An installer turns this piece with a no. 2 cross driver to raise or lower a hung cabinet door.

- It turns in a fixed plate, 1.2 mm thick, in a 3.15 mm hole with a 90 degree countersink 4.55 mm wide on the underside. Nothing may stand out below.
- On that plate lies a sliding plate, also 1.2 mm thick, with a slot 6.2 mm wide and 9.4 mm long. The piece must move it at least 1.4 mm either way across the slot, and keep it down.
- The sliding plate has a fold that begins 4.3 mm from the slot's centre line.
- Two ribs on the fixed plate run in beads of the sliding plate. They are sized to lift it 0.05 mm, and so spring it up against the piece's head and four lips of the fixed plate.
- There is 4.5 mm of free height above the fixed plate.
- The door pushes the slide with 25 N; the setting must stay.
- Indoor steam. Yearly need: 2,000,000.

A short eccentric does the job in one piece: head, body and offset stud. It is cold headed from C10C, which suits the volume and leaves the stud soft enough to peen, and it is nickel plated.

The body is 6.15 mm in diameter, 0.05 mm under the slot, and as high as the sliding plate. The stud is 3.1 mm and sits 1.5 mm off centre, so half a turn gives 3 mm of travel. Its far side reaches 3.05 mm from the body's axis, just inside the body's 3.075 mm radius, so it forms without an overhang.

The 7.9 mm head laps the slot by 0.85 mm a side and stays 0.35 mm clear of the fold. It is 1.3 mm thick, with a cross recess 1.5 mm deep plus its point. The stud is headed straight, 1.6 mm long, and is peened once it is through the hole. Peening fills the countersink flush and draws the body down on the fixed plate. The head then presses the slide down against the spring of the ribs, by up to 0.05 mm. Without the ribs it would not grip, as the body is as high as the slide. That grip has to hold 25 N × 1.5 mm = 37.5 N mm.

The part in FreeCAD (millimetres):

```python
"""Height cam, drawn as fitted: its stud is peened flush into the fixed plate, and its head holds the sliding plate down.

It is headed with a straight stud, 1.6 mm long.
"""

import FreeCAD as App
import Part
from FreeCAD import Vector

SHEET = 1.2
HEIGHT_HEAD = 7.9
CAM_HEAD_H, CROSS_L, CROSS_W = 1.3, 4.3, 1.1  # cross recess for a no. 2 driver
RECESS_R = 0.8
RECESS_POINT = 0.5
RECESS_SHALLOW = 1.5
HEIGHT_THROW = 1.5
HEIGHT_BODY = 6.15
HEIGHT_STUD = 3.1
FIT = 0.05
PEEN_SINK = 0.7


def cross():
    """The outline of a cross recess."""
    a, b = CROSS_L / 2, CROSS_W / 2
    quarter = [(a, -b), (a, b), (b + 0.4, b), (b, b + 0.4)]
    return [(x * c - y * s, x * s + y * c) for c, s in ((1, 0), (0, 1), (-1, 0), (0, -1)) for x, y in quarter]


top = SHEET + CAM_HEAD_H
floor = top - RECESS_SHALLOW

head = Part.makeCylinder(HEIGHT_HEAD / 2, CAM_HEAD_H, Vector(0, 0, SHEET))
head = head.makeFillet(0.4, [e for e in head.Edges if abs(e.CenterOfMass.z - top) < 1e-4])
head = head.makeFillet(0.15, [e for e in head.Edges if abs(e.CenterOfMass.z - SHEET) < 1e-4])
body = Part.makeCylinder(HEIGHT_BODY / 2, SHEET)

outline = [Vector(x, y, floor) for x, y in cross()]
recess = Part.Face(Part.makePolygon(outline + outline[:1])).extrude(Vector(0, 0, RECESS_SHALLOW))
point = Part.makeCone(0, RECESS_R, RECESS_POINT, Vector(0, 0, floor - RECESS_POINT))

r, flare = HEIGHT_STUD / 2, PEEN_SINK + FIT / 2
shank = Part.makeCylinder(r, SHEET - flare, Vector(-HEIGHT_THROW, 0, flare - SHEET))
peen = Part.makeCone(r + flare, r, flare, Vector(-HEIGHT_THROW, 0, -SHEET))
stud = shank.fuse(peen)

# Head and body stand on z = 0; the stud hangs off centre.
result = body.fuse(head).cut(recess).cut(point).fuse(stud).removeSplitter()
Part.show(result)
```
